Two of these rods carry the tool plate of a pneumatic guide unit and slide through its body on ball bushings.

- Bushings: for 20 mm h6 shafts, two per rod, centred 20.8 and 119.2 mm behind the body's front face. The body is 140 mm long, with a lip seal at each end.
- Plate: its inner face touches the body when shut and moves out 160 mm. The rod enters a seat 2 mm deep, and an M10 screw stands 18 mm out of the seat's floor.
- The free end goes in first, through seals and ball rows. It must still stand at least 25 mm behind the body at full travel and take an M8 screw for an optional stop.
- Load: 105 N across the rod, 221 mm in front of the first bushing, with at most 0.5 mm of bending there.
- 2,000 a year, for dusty workshops.

Balls run directly on the rod, so its surface must be hard and ground. Shafting is sold that way, induction hardened to 60 HRC, ground h6 and chromed, so I buy it and machine only the ends.

At 20 mm diameter the load bends the rod by 105 x 220.8² x 319.2 / (3 x 210,000 x 7,854) = 0.33 mm.

The length adds up from the neighbours: 2 mm in the plate, 160 of travel, 140 in the body and 28 left over, together 330 mm.

The free end has a slim chamfer, 1.5 mm long at 30 degrees to the axis, which brings the tip down to 18.3 mm and leads it past seal lips and balls. The plate end needs only a 0.5 mm chamfer. Both threads are cut in the soft core: M10, 21 deep, so the screw cannot bottom, and M8, 16 deep.

The model, in build123d:

```python
"""Guide rod. The tail lies on z = 0, the end that seats in the plate on top."""

import math
from build123d import *

TAP_DRILL = {6: 5, 8: 6.8, 10: 8.5, 16: 14.5}
DRILL_POINT = 140
TAP_ROOM = 3  # drilled below a blind thread
LEAD_IN = 0.5  # chamfer of the end that seats in the plate
BREAK = 0.3  # chamfer at the mouths of the threaded holes
ROD_D = 20
ROD_L = 330
TAIL_CHAMFER, TAIL_ANGLE = 1.5, 30  # leads the rod through wipers and ball rows
TAIL_D = ROD_D - 2 * TAIL_CHAMFER * math.tan(math.radians(TAIL_ANGLE))
TAIL_THREAD, TAIL_DEPTH = 8, 16  # for a stop kit
ROD_SCREW = 10
ROD_THREAD_DEPTH = 21


def point_length(d):
    return d / 2 / math.tan(math.radians(DRILL_POINT / 2))


def stepped_hole(*steps, mouth=BREAK, pointed=False):
    """The room of a hole below z = 0: (diameter, depth) steps under a chamfered mouth."""
    outline, top = [(0, 0), (steps[0][0] / 2 + mouth, 0)], mouth
    for d, depth in steps:
        outline += [(d / 2, -top), (d / 2, -depth)]
        top = depth
    outline.append((0, -top - (point_length(steps[-1][0]) if pointed else 0)))
    with BuildPart(mode=Mode.PRIVATE) as hole:
        with BuildSketch(Plane.XZ):
            Polygon(*outline, align=None)
        revolve(axis=Axis.Z)
    return hole.part


def tapped_hole(d, depth):
    return stepped_hole((d, depth), (TAP_DRILL[d], depth + TAP_ROOM), pointed=True)


r = ROD_D / 2
with BuildPart() as rod:
    with BuildSketch(Plane.XZ):
        Polygon((0, 0), (TAIL_D / 2, 0), (r, TAIL_CHAMFER), (r, ROD_L - LEAD_IN), (r - LEAD_IN, ROD_L), (0, ROD_L), align=None)
    revolve(axis=Axis.Z)
    with Locations((0, 0, ROD_L)):
        add(tapped_hole(ROD_SCREW, ROD_THREAD_DEPTH), mode=Mode.SUBTRACT)
    with Locations(-Plane.XY):
        add(tapped_hole(TAIL_THREAD, TAIL_DEPTH), mode=Mode.SUBTRACT)

result = rod.part
```
